Job: keep hose water and spray out where a drone's lower cover meets the underside of its frame. Each aircraft has two such covers, so we need 2,000 a year.

Datum is the body's centre; x runs toward the cover's end, y to either side. The two faces are level and are held 2 mm apart by the cover's screw posts. The cover's rim is 2.5 mm thick, and 3.3 mm beyond x 262. Its outer edge runs across at x 211, along the sides at y 170, and round the end about 1 mm inside the frame's edge, which has corners at (349, 165), (374, 108) and (380, 0). Landing gear sockets fill the space beyond y 150 as far as x 232; beside them the rim's edge steps in to y 148, and it cuts the corner at 45° behind them. At the end an arm socket, 54.4 mm wide there, hangs through the joint.

The frame's face is not whole. It is a moulding with open bays, whose outer wall is 3.3 mm wide, and a beam on each side from y 150 to 180, which ends at x 289. On each side the seal must cross three openings: a groove 3 mm wide and deep at y 150, along the beam's rounded corner; a 0.6 mm joint at the beam's end; and a pocket 5 mm wide from x 296 to 314, behind the mouth of a side arm's socket.

The cover comes off for service.

With only a few screws to pull the cover up, the seal has to be soft. Closed-cell EPDM foam does not soak up water and stands most diluted chemicals. At 3 mm thick it is squeezed by a third in the 2 mm gap.

The band is 6 mm wide, so the rim still lands on it if the cover sits a millimetre off. It follows the frame's edge at the end and steps in to y 149.5 beside the gear sockets.

The frame's three openings on each side are closed before the band goes on. Left open, they would let water in above it, and for about 8 mm the rim would have only the open pocket over it. Polyurethane sealant fills the groove and the joint flush, and 3 mm of the same over a plug of foam closes the pocket's whole mouth flush. It needs a day or two to cure before the band is stuck on. Silicone won't do here, as the band's adhesive does not stick to it.

The ring is open for 54 mm at the arm socket. The socket is 0.4 mm wider, so the two ends only just touch its sides; silicone closes the notch between them.

It is cut flat on a steel-rule die and has an adhesive back, so it stays on the frame when the cover is removed.

CAD program (FreeCAD, mm):

```python
"""Shell gasket."""

import FreeCAD as App
import Part
from FreeCAD import Vector

BEAM_Y = 150
FRAME_X = 210
FRAME_EDGE = [(-287.8, BEAM_Y), (-290.5, 178.4), (-349, 164.9), (-374, 108), (-380, 0)]
GASKET_T = 3


def closed(half):
    """A whole outline from its half on +y."""
    return half + [(x, -y) for x, y in reversed(half) if y]


def outline(points):
    """A polygon."""
    return Part.Face(Part.makePolygon([Vector(x, y, 0) for x, y in points + points[:1]]))


SOCKET_WIDTH = 55
GASKET_WIDTH = 6
SHELL_GASKET_PLAN = closed([(-FRAME_X, BEAM_Y - 0.5), (-234, BEAM_Y - 0.5), (-255, 171), (-319, 171), *FRAME_EDGE[2:]])


def make_shell_gasket():
    """The cover's end lies toward -x here. The gasket's ends butt against the arm socket; a bead of silicone closes the cover's notch between them. Polyurethane sealant fills the frame's groove, joint and pocket flush before the gasket goes on"""
    plan = outline(SHELL_GASKET_PLAN)
    inner = plan.makeOffset2D(-GASKET_WIDTH, join=2)
    up = Vector(0, 0, GASKET_T)
    gasket = plan.extrude(up).cut(inner.extrude(up))
    gap = SOCKET_WIDTH - 1
    return gasket.cut(Part.makeBox(100, gap, GASKET_T, Vector(-400, -gap / 2, 0)))


result = make_shell_gasket()
Part.show(result)
```
